The power board of a small spinning drone stands upright behind its frame. It needs a carrier that uses the frame's present openings, since no new holes may be made. X is sideways and Z up, from the drone's centre; Y points to the rear.

- Side frame plates: rear face at Y = 12.5, with 3.2 mm holes for M3 screws at (X, Z) = (±20, −57). In front of the board they are solid from X = ±15 to ±26 and from Z = −62 to −11.5.
- Centre plate: 1.5 mm thick, rear face at Y = 11.5. Two slots, 3.5 mm wide, have their lower round ends centred at (±8.5, −49).
- Board: 44 × 26 × 1.6 mm, centred at Z = −35, front face at Y = 18. Its 2.2 mm holes are at X = ±18.5, Z = −25.5 and −44.5.
- Soldered pins stand out of the board's front face and need 3 mm of air.
- About 10 g of board and plugs, at up to 640 rpm. Plugs are pushed on by hand from the rear.
- Need: 5 a year.

The spin pulls on the board with only 0.010 × 0.019 × 67² = 0.9 N, so the hand on the plugs is the harder case. Each corner of the board therefore rests on its own post, and the side plates back the uprights when a plug is pushed on.

The carrier is a 2 mm thick H. Two uprights, 8 mm wide, rise from the M3 holes past the board's upper holes, and a 5 mm bar joins them at Z = −49. The screws at the foot of the uprights go on through the frame. To stop the long uprights from swinging, two 3.2 mm pegs on the bar sit in the ends of the centre plate's slots.

The posts are 5.2 mm across and hold the board 3.5 mm clear of the uprights, enough for the pins. Two posts on one diagonal have 1.8 mm pilots for tapping screws. The other two have 2 mm pegs that place the board, so it comes off with two screws.

Pulling a plug off is the worst load, since nothing holds the uprights to the frame above their M3 screws. A plug on the side of the upper board screw puts nearly all its pull on that post, 29 mm above the M3 screw's head. At 10 N that is 10 × 29 / (8 × 2² / 6) = 54 MPa, more than the 48 MPa or so that printed PA12 bears. The board must therefore be held against its posts with the other hand while a plug is pulled off.

PA12 powder printing makes the posts and pegs in one piece with the plate, and nylon insulates.

The part in FreeCAD (millimetres):

```python
"""Board carrier. Stands the power board off the side frame plates, under their M3 screws; two pegs sit in the lower ends of the centre plate's slots"""

import FreeCAD as App
import Part
from FreeCAD import Vector

PLATE_T, TRUSS_T = 1.5, 1
GAP = 20  # between the front and rear centre plates
TRUSS_Y = GAP / 2 + PLATE_T + TRUSS_T
M2_HOLE = 2.2
M3_HOLE = 3.2
PILOT_22 = 1.8
SLOT_X = 8.5
SLOT_BOTTOM = -49
SLOT_W = 3.5
POST_TRAY = (20, -57)
EDGE = 0.3
CRADLE_T = 2
PCB_T = 1.6
POWER_Y = 18
POWER_Z = -35
POWER_HOLE = (18.5, 9.5)


def lever(length, hub, tip):
    """Two circles on the X axis, joined by their tangents."""
    s = (hub - tip) / length
    c = (1 - s * s) ** 0.5
    hub_low, hub_high = Vector(hub * s, -hub * c, 0), Vector(hub * s, hub * c, 0)
    tip_low, tip_high = Vector(length + tip * s, -tip * c, 0), Vector(length + tip * s, tip * c, 0)
    outline = [
        Part.LineSegment(hub_low, tip_low),
        Part.Arc(tip_low, Vector(length + tip, 0, 0), tip_high),
        Part.LineSegment(tip_high, hub_high),
        Part.Arc(hub_high, Vector(-hub, 0, 0), hub_low),
    ]
    return Part.Face(Part.Wire([curve.toShape() for curve in outline]))


def peg(length, d):
    """A pilot peg about Z, with a lead-in at both ends."""
    pilot = Part.makeCylinder(d / 2, length, Vector(0, 0, -length / 2))
    return pilot.makeChamfer(EDGE, [e for e in pilot.Edges if isinstance(e.Curve, Part.Circle)])


def hole(d):
    """A cutter about Z, long enough to go through all."""
    return Part.makeCylinder(d / 2, 2 * GAP, Vector(0, 0, -GAP))


def both_sides(*points):
    return [(side * x, y) for x, y in points for side in (1, -1)]


def placed(shape, seat, points):
    """Copies of the shape at points on the seat's XY plane."""
    return [shape.transformed((seat * App.Placement(Vector(x, y, 0), App.Rotation())).toMatrix()) for x, y in points]


POWER_HOLES = both_sides(POWER_HOLE, (POWER_HOLE[0], -POWER_HOLE[1]))
POWER_SCREWS, POWER_PEGS = POWER_HOLES[::3], POWER_HOLES[1:3]
POWER_SEAT = App.Placement(
    Vector(0, POWER_Y, POWER_Z),
    App.Rotation(Vector(-1, 0, 0), Vector(0, 0, 1), Vector(0, 1, 0), "ZXY"),
)

rear = App.Placement(Vector(0, TRUSS_Y, 0), App.Rotation(Vector(1, 0, 0), 90))

arm = lever(POWER_Z + POWER_HOLE[1] - POST_TRAY[1], 4, 4).extrude(Vector(0, 0, -CRADLE_T))
arm.rotate(Vector(0, 0, 0), Vector(0, 0, 1), 90)
bar = Part.makeBox(2 * POST_TRAY[0], 5, CRADLE_T, Vector(-POST_TRAY[0], -2.5, -CRADLE_T))
post_h = POWER_Y - TRUSS_Y
post = Part.makeCylinder(2.6, post_h, Vector(0, 0, -post_h))

solids = placed(arm, rear, both_sides(POST_TRAY))
solids += placed(bar, rear, [(0, SLOT_BOTTOM)])
solids += placed(peg(2 * CRADLE_T, SLOT_W - 0.3), rear, both_sides((SLOT_X, SLOT_BOTTOM)))
solids += placed(post, POWER_SEAT, POWER_HOLES)
solids += placed(peg(2 * PCB_T, M2_HOLE - 0.2), POWER_SEAT, POWER_PEGS)
carrier = solids[0].multiFuse(solids[1:]).removeSplitter()

holes = placed(hole(M3_HOLE), rear, both_sides(POST_TRAY))
holes += placed(hole(PILOT_22), POWER_SEAT, POWER_SCREWS)
carrier = carrier.cut(holes)

result = carrier
Part.show(result)
```
